To tighten a saw chain, this small block pushes the guide bar outward. It slides in a slot 12.6 mm wide in a 12 mm thick plate, and an M6 bolt running along the slot, at mid-thickness, draws it. The bar lies flat on the plate, is 5 mm thick, and has a 6.2 mm hole for the block to engage; a flat clamp plate covers the bar's other face. The pull is up to 500 N. Sawdust and oil surround it, and 400 are needed each year.

Everything except the cross thread is round, so it can be turned from bar in one chucking and parted off. The body is 12 mm in diameter and 11.4 mm long. That is 0.3 mm short of each face of the plate, so the bar clamps on the plate and not on the block.

A 6 mm peg enters the bar's hole and ends 0.5 mm below the bar's outer face, out of the clamp plate's way. With 500 N acting 2.8 mm up the peg, the bending stress is 66 MPa.

The M6 thread goes straight through the middle of the body, with 2.7 mm of steel above and below it. C45 holds such a thread better than mild steel when it is adjusted often. Zinc plating follows.

The model, in CadQuery:

```python
"""Tension dog."""

import cadquery as cq

STOUT = 12
BAR_T = 5
DOG_D = 12

DOG = [
    (0, 0.3 - STOUT / 2),
    (DOG_D / 2, 0.3 - STOUT / 2),
    (DOG_D / 2, STOUT / 2 - 0.3),
    (3, STOUT / 2 - 0.3),
    (3, STOUT / 2 + BAR_T - 0.5),
    (0, STOUT / 2 + BAR_T - 0.5),
]

through = cq.Workplane("YZ").circle(6 / 2).extrude(DOG_D, both=True)

result = (
    cq.Workplane("XZ")
    .polyline(DOG)
    .close()
    .revolve(360, (0, 0, 0), (0, 1, 0))
    .cut(through)
)
```
